Each of a clamp meter's two jaws is closed from two plastic shells round a steel core. The core can be live at 600 V, so something must stand between it and the shells' joint.
- Datum: x from the jaws' centre line, y from the meter's foot, z from the joint's plane.
- Core: z ±5.25, x 17 to 23.6 up to y 168. It then curves inward, on radii of 46.2 mm inside and 50.2 mm outside.
- Cover it from y 155 to 190 at least; the core runs on at both ends.
- Room round the core: 1.1 mm on the inner side, 1.5 mm on the outer, and to z ±6.25.
- A foam pad, 14 x 8 mm, presses on the outer side at y 160.5 with 12 N.
- The second jaw is a mirror image of the first.
- Two per meter make 200,000 a year.

Tape would have to be wrapped by hand round a curved core, 200,000 times a year. A moulded channel simply receives the core. It is PA6 V0, which fills thin walls and resists flame.

- The two sides and the floor are 0.8 mm thick, which fits the 1.1 mm beside the core.
- The sides stand across the joint's plane and end 5.25 mm beyond it. From y 158 to 187, the way from the joint to the steel must run up the side and over its edge, about 6 mm. Nearer the open ends it is shorter, because it can run round the end: at y 155 and 190 it is 2 mm along the side and 0.8 mm across its end, only about 3 mm with the play.
- One face is open, so the core is laid in sideways. Both ends are open for the steel to run on.
- The core has 0.1 mm of play at the open face and almost none at the floor, because of the draft.
- The pad sits where the side is still straight, and presses with only 12 / (14 × 8) = 0.11 MPa.
- Turned half round about its length, the same piece fits the mirrored jaw, so one mould serves both.

The part in FreeCAD (millimetres):

```python
"""Core liner."""

import math
import FreeCAD as App
import Part
from FreeCAD import Vector

JAW_OUT = 27.4
JAW_IN = 14.3
ARCH_Y, ARCH = 166.3, 54  # radius of the outer arc
WINDOW_Y, WINDOW_TOP = 168, (3.4, 196.8)
CORE_OUT, CORE_IN, CORE_TOP, STACK = 3.8, 2.7, 2.4, 10.5  # depth under the jaw's outer side, inner side and crown
LINER = 0.8
LINER_YS = (153, 192)
TAPER = math.tan(math.radians(0.5))


def side(x, y, r0, r1, z0, z1):
    """All that lies inside a wall, straight up to y and then an arc about (x, y), with radius r0 at z0 and r1 at z1."""
    points = [Vector(x, y, z0), Vector(x + r0, y, z0), Vector(x + r1, y, z1), Vector(x, y, z1)]
    straight = Part.Face(Part.makePolygon(points + points[:1])).extrude(Vector(0, -20, 0))
    arc = Part.makeCone(r1, r0, z0 - z1, Vector(x, y, z1), Vector(0, 0, 1), 60)
    return straight.fuse(arc).removeSplitter()


def core_half(by, z0, z1):
    """The right half of the core's ring, grown by so much at z0 and narrowing by its draft toward z1."""
    draft = (z0 - z1) * TAPER

    r = ARCH - CORE_OUT
    x = JAW_OUT - CORE_OUT - r
    outside = side(x, ARCH_Y + CORE_OUT - CORE_TOP, r + by, r + by - draft, z0, z1)

    # the window's arc starts along y and ends at WINDOW_TOP
    dx, dy = JAW_IN - WINDOW_TOP[0], WINDOW_TOP[1] - WINDOW_Y
    r = (dx**2 + dy**2) / (2 * dx)
    x = JAW_IN - r
    inside = side(x, WINDOW_Y, r + CORE_IN - by, r + CORE_IN - by + draft, z0, z1)
    return outside.cut(inside)


def band(y0, y1, z0, z1):
    """The stretch from y0 to y1 at z0, narrowing by its draft toward z1."""
    draft = (z0 - z1) * TAPER
    points = [Vector(0, y0, z0), Vector(0, y1, z0), Vector(0, y1 - draft, z1), Vector(0, y0 + draft, z1)]
    return Part.Face(Part.makePolygon(points + points[:1])).extrude(Vector(50, 0, 0))


low, high = LINER_YS
top, bottom = STACK / 2, -STACK / 2 - LINER
liner = core_half(LINER + 0.1, top, bottom).common(band(low, high, top, bottom))
liner = liner.cut(core_half(0.1, top, -STACK / 2))

result = liner.removeSplitter()
Part.show(result)
```
